A drone's motor stands on a block that straddles the arm, a 25 mm tube, from above, and two of these parts close round the tube from below. The block ends 0.5 mm above the tube's axis, is 44 mm wide, and has M3 threads 18 mm to each side of the axis; each gripping place is 12 mm long. The motor pulls up with 44 N, shared by the two, and its vibration must not let the block creep along the tube or turn on it. The yearly need is 240, and every gram here lowers the arm's natural frequency.

Each cap sees only 22 N of thrust, so the clamping force sizes it. A strap that follows the tube is lighter than a square block, and here weight counts. I give it a 2.5 mm wall over the 12 mm length: 30 mm² of section, which a kilonewton from each screw loads to 33 MPa in plain tension. But the screws pull 4.25 mm outside the middle of the wall and bend it too: with even pressure in the seat, 4250 N mm on 12.5 mm³ adds 340 MPa, and 6061-T6 yields near 275. So each screw may pull with only half a kilonewton, which is about 0.3 N m over the drag of its locking patch. That makes 187 MPa in all. The two caps then still press the tube with 2 kN from below, and the block with as much from above; at a friction of 0.15 it takes 600 N to make the block creep, many times the motor's 44 N.

The seat has the tube's own 25 mm, and the cap stops 0.5 mm short of the axis. With the block's 0.5 that leaves a 1 mm gap, so the screws always pull on the tube and never close metal on metal. The ears are 5.5 mm thick and as wide as the block. Fillets of 2.2 join them to the strap and end just before the screw heads, which need a flat seat.

Milled from 6061, outline and seat come out of one set-up, and only the two 3.4 mm holes follow in a jig.

The part in build123d (millimetres):

```python
"""Mount cap. The tube's axis is z, and y points down, away from the block."""

from build123d import *

CLEAR = {2: 2.4, 2.5: 2.9, 3: 3.4, 4: 4.5, 5: 5.5}
CLAMP_GAP = 1
CORNER_R = 2.2
ARM_D = 25
MOUNT_W = 44
MOUNT_RING = 12
MOUNT_BOLT = 18
MOUNT_EAR = 6
STRAP_WALL = 2.5
HIGH = (Align.CENTER, Align.CENTER, Align.MAX)
SIDES = (-1, 1)


def at(point, way=(0, 0, 1)):
    """A place whose z points that way."""
    return Plane(point, z_dir=way).location


def drill(d, depth):
    Cylinder(d / 2, depth, align=HIGH, mode=Mode.SUBTRACT)


tube = ARM_D
width = MOUNT_W
ear = MOUNT_EAR
thickness = MOUNT_RING
bolt = MOUNT_BOLT

with BuildPart() as strap:
    with BuildSketch() as outline:
        Circle(tube / 2 + STRAP_WALL)
        Rectangle(width, 2 * ear)
        split(bisect_by=Plane.XZ.offset(-CLAMP_GAP / 2), keep=Keep.BOTTOM)
        fillet(outline.vertices().filter_by(lambda v: abs(v.Y - ear) < 0.01 and abs(v.X) < bolt), CORNER_R)
        Circle(tube / 2, mode=Mode.SUBTRACT)
    extrude(amount=thickness / 2, both=True)
    with Locations(*[at((i * bolt, ear, 0), (0, 1, 0)) for i in SIDES]):
        drill(CLEAR[3], ear)

result = strap.part
```
